- Guides the fingertip of a robot gripper, and touches the object when the finger wraps round it.
- Datum: root pivot at 0, fingertip pivot at 39 mm along the link, mid-plane z = 0.
- Palm: 16 mm thick, with a 3 mm pin standing out of each face at the root. The pins are pressed in through the link's bushes, once the link is in place. With the finger wide open it reaches 23.4 mm along the link.
- Bought bushes turn on the root pins: 4.5 mm outside, 2 mm long.
- Fingertip: 4 mm thick eye of 3.8 mm radius, with a bush for a 3 mm pin.
- Two springs, one on each palm face, push the link through axial legs of 0.6 mm wire, 4.25 mm from the pivot at −55°. They're fitted before the link.
- Loads: 670 N tension, or 235 N pressed across its middle.
- 4,000 a year.

The palm stands between the root pins, so the link is a fork at that end. Its arms are 16.4 mm apart, with 0.2 mm of play on each side, and as thick as the bushes are long, 2 mm. The gap runs to 25 mm, past the palm's 23.4.

A bridge joins the arms. Along it the link narrows from 20.4 to 10 mm, and beyond it a 4.2 mm slot takes the fingertip.

At 7.6 mm deep it bears 235 N across the middle with 235 × 39 / 4 / 38.5 = 60 MPa. In tension the tightest section lies between bush seat and spring notch and sees about 65 MPa. Both are low for 7075.

The springs are already in place when the fork slides on, so each leg gets an open 2 mm notch that it can be let into afterwards. Each arm also has two 1.5 mm holes. The link is milled from two directions, with the eyes reamed in line.

The model, in build123d:

```python
"""Inner link. A fork that straddles the palm."""

from collections import namedtuple
from math import atan2, cos, degrees, dist, radians, sin
from build123d import *

PRESS = 0.02
PITCH = {2: 0.4, 2.5: 0.45, 3: 0.5, 4: 0.7, 5: 0.8, 6: 1.0, 8: 1.25}
PALM_HALF = 8
LINK = 39
PIVOT = 3
EYE = 3.8
BLADE = 4
LINK_HALF = 5
SIDE_PLAY = 0.1
BUSH_D = 4.5
FORK_ARM, FORK_DEPTH, FORK_SHOULDER, FORK_NECK, FORK_BRIDGE = 2, 25, 27, 30.5, 31.2
FORK_HOLE, FORK_HOLES = 1.5, (14.5, 21.5)
SPRING_COIL = 8.5
SPRING_WIRE = 0.6
SPRING_LEG = -55
SPRING_NOTCH = 2
FORK_HALF = PALM_HALF + 2 * SIDE_PLAY + FORK_ARM
CUT = Mode.SUBTRACT
Bore = namedtuple("Bore", "at into d depth tap sink ream pitch", defaults=(0, 0, False, 0))  # tap: length of thread


def polar(r, angle, centre=(0, 0)):
    return centre[0] + r * cos(radians(angle)), centre[1] + r * sin(radians(angle))


def bearing_of(a, b):
    return degrees(atan2(b[1] - a[1], b[0] - a[0]))


def drill(bores):
    """Cuts holes, threads and countersinks into the part that is being built."""
    for b in bores:
        core = (b.d - (b.pitch or PITCH[b.d]) if b.tap else b.d) / 2
        mouth = [(b.sink / 2 + 0.18, -0.18), (b.d / 2, (b.sink - b.d) / 2)] if b.sink else [(b.d / 2, 0)]
        thread = [(b.d / 2, b.tap), (core, b.tap), (core, b.depth)] if 0 < b.tap < b.depth else [(b.d / 2, b.depth)]
        with BuildSketch(Plane(Plane(b.at, z_dir=b.into).location * Plane.XZ.location)) as section:
            Polygon((0, mouth[0][1]), *mouth, *thread, (0, b.depth), align=None)
        revolve(section.sketch, Axis(b.at, b.into), mode=CUT)


def bar(a, b, width, mode=Mode.ADD):
    """A round-ended bar from a to b in the sketch that is being drawn."""
    with Locations(((a[0] + b[0]) / 2, (a[1] + b[1]) / 2)):
        SlotCenterToCenter(dist(a, b), width, rotation=bearing_of(a, b), mode=mode)


TIGHT = PIVOT - PRESS


def pivot_holes(top, *holes):
    return [Bore((*p, top), (0, 0, -1), d, 2 * top + 1, ream=True) for p, d in holes]


def clevis(x0, x1, half):
    """Cuts a slot with round corners through the link that is being built."""
    with BuildSketch(Plane.XZ) as slot:
        with Locations(((x0 + x1) / 2, 0)):
            RectangleRounded(x1 - x0, 2 * half, 1.6)
    extrude(slot.sketch, 2 * EYE, both=True, mode=CUT)


def inner_link_holes():
    """The eyes, the open notch for the springs' legs, and the small holes in both arms."""
    notch = polar((SPRING_NOTCH - SPRING_WIRE) / 2, SPRING_LEG - 90, polar(SPRING_COIL / 2, SPRING_LEG))
    return [*pivot_holes(FORK_HALF, ((0, 0), BUSH_D), ((LINK, 0), TIGHT)), Bore((*notch, FORK_HALF), (0, 0, -1), SPRING_NOTCH, 2 * FORK_HALF + 0.5),
            *[Bore((x, 0, z * FORK_HALF), (0, 0, -z), FORK_HOLE, FORK_ARM + 0.5) for z in (1, -1) for x in FORK_HOLES]]


side = [(-2 * EYE, FORK_HALF), (FORK_SHOULDER, FORK_HALF), (FORK_NECK, LINK_HALF), (LINK + 2 * EYE, LINK_HALF)]
with BuildPart() as link:
    with BuildSketch():
        bar((0, 0), (LINK, 0), 2 * EYE)
    extrude(amount=FORK_HALF + 1, both=True)
    with BuildSketch(Plane.XZ) as flank:
        Polygon(*[(x, -z) for x, z in side], *side[::-1], align=None)
        fillet([v for v in flank.vertices() if 0 < v.X < LINK], 2)
    extrude(amount=2 * EYE, both=True, mode=Mode.INTERSECT)
    clevis(-2 * EYE, FORK_DEPTH, FORK_HALF - FORK_ARM)
    clevis(FORK_BRIDGE, LINK + 2 * EYE, BLADE / 2 + SIDE_PLAY)
    drill(inner_link_holes())

result = link.part
```
